A measuring machine's bridge floats on air along a granite rail 42 mm wide. Design the body of one of its bearing pads.

Heights are from the rail's face:
- A 5 mm ball on a stud presses on the pad's middle, its centre at 16.5. An O-ring of 1 mm cord, seated in the pad, grips the stud's 5 mm neck.
- The carrier leaves 14 mm of height, and 20 mm in a strip 24 mm wide along the rail.
- An M4 screw's tip, 25 mm to either side of the ball, reaches down to 15.5 and stops the pad turning.
- A porous graphite plate 2.5 mm thick, cut to suit, is glued into the face. Air at 0.55 MPa enters by M3 fittings at either end, at height 5.
- Load 650 N, at worst 1,220 N; film 6 microns. Length along the rail: up to 85 mm.
- 240 a year.

The pad hangs on one ball, so the air bends its ends away, and the film is only 6 microns. An area of 80 x 40 mm at 0.55 MPa gives 1,760 N in theory. The worst load of 1,220 N is 69% of that, which has to be tested on a loaded pad.

A plain aluminium body 12 mm thick would bend about 13 microns at its ends under 650 N. C45 steel with a rib of 18 x 6 mm along the back bends about 1.5. The rib uses the deeper strip that the carrier leaves.

The body is milled from bar in two set-ups, on a five-axis mill that tilts to reach the ports in both ends. A 1.5 mm rim surrounds the graphite's recess. Under it, one groove runs from port to port and three cross it, so air reaches the whole plate. The rib holds the ball's conical socket, the O-ring's seat and a loose 4.5 mm hole on each side for the screw's tip. Nickel plating keeps rust away, with the threads masked. Milling leaves the face too uneven for a film of 6 microns, so it is lapped by hand once the graphite is glued in. Where that wears through the nickel on the rim, the bare steel can rust, so the face is milled flat within 10 microns and the nickel is 25 microns thick.

The part in CadQuery (millimetres):

```python
"""Rail pad."""

import math
import cadquery as cq

PITCH = {3: 0.5, 4: 0.7, 5: 0.8, 6: 1, 8: 1.25, 10: 1.5, 12: 1.75, 16: 2}
DRILL_POINT = 0.3  # height of a drill's cone, in diameters
PAD_T = 12
PORT_Z = 5
PORT_DEPTH = 5
RAIL_PAD = (80, 40)
PAD_R = 5
RIB_W, RIB_H = 18, 6  # a rail pad is steel, with a rib along its back, so that it stays flat on its one ball
PAD_RIM, FACE_T, FEED_RING_IN, FEED_RING = 1.5, 2.5, 6, 2
BALL_D = 5
BALL_Z = 10.5
KEEPER_SEAT = (6.6, 1.5)
KEY_HOLE = (4.5, 3)
RAIL_KEY_X = 25

length, width = RAIL_PAD
back = PAD_T + RIB_H


def ball_socket():
    socket, cone_tip = BALL_D + 0.1, BALL_Z - BALL_D / 2 / math.sin(math.radians(59))
    depth = PAD_T - cone_tip - DRILL_POINT * socket
    seat_d, seat_depth = KEEPER_SEAT
    return (
        cq.Workplane("XZ", origin=(0, 0, back))
        .polyline([
            (0, 0),
            (seat_d / 2, 0),
            (seat_d / 2, -seat_depth),
            (socket / 2, -seat_depth),
            (socket / 2, -depth),
            (0, -depth - DRILL_POINT * socket),
        ])
        .close()
        .revolve(360, (0, 0), (0, 1))
    )


def key_hole(x):
    d, depth = KEY_HOLE
    return (
        cq.Workplane("XZ", origin=(x, 0, back))
        .polyline([(0, 0), (d / 2, 0), (d / 2, -depth), (0, -depth - DRILL_POINT * d)])
        .close()
        .revolve(360, (0, 0), (0, 1))
    )


def port():
    drill = 3 - PITCH[3]
    return (
        cq.Workplane("XZ", origin=(-length / 2, 0, PORT_Z))
        .polyline([
            (0, 0),
            (0, 3 / 2),
            (PORT_DEPTH, 3 / 2),
            (PORT_DEPTH, drill / 2),
            (2 * PORT_DEPTH, drill / 2),
            (2 * PORT_DEPTH + DRILL_POINT * drill, 0),
        ])
        .close()
        .revolve(360, (0, 0), (1, 0))
    )


def feed_grooves():
    """The grooves under an oblong face: one from port to port, and three across it on a wide pad."""
    x, y = length / 2 - FEED_RING_IN - 2, width / 2 - FEED_RING_IN - 2
    along = (
        cq.Workplane("XY", origin=(0, 0, FACE_T))
        .slot2D(2 * x + FEED_RING, FEED_RING)
        .extrude(FEED_RING)
    )
    across = (
        cq.Workplane("XY", origin=(0, 0, FACE_T))
        .pushPoints([(k * length / 3.2, 0) for k in (-1, 0, 1)])
        .slot2D(2 * y + FEED_RING, FEED_RING, 90)
        .extrude(FEED_RING)
    )
    return along.union(across)


recess = (
    cq.Workplane("XY")
    .rect(length - 2 * PAD_RIM, width - 2 * PAD_RIM)
    .extrude(FACE_T)
    .edges("|Z")
    .fillet(PAD_R - PAD_RIM)
)
rib = cq.Workplane("XY", origin=(0, 0, PAD_T)).rect(length, RIB_W).extrude(RIB_H)

result = (
    cq.Workplane("XY")
    .rect(length, width)
    .extrude(PAD_T)
    .edges("|Z")
    .fillet(PAD_R)
    .cut(recess)
    .union(rib)
    .cut(ball_socket())
    .cut(key_hole(-RAIL_KEY_X))
    .cut(key_hole(RAIL_KEY_X))
    .cut(port())
    .cut(port().mirror("YZ"))
    .cut(feed_grooves())
)
```
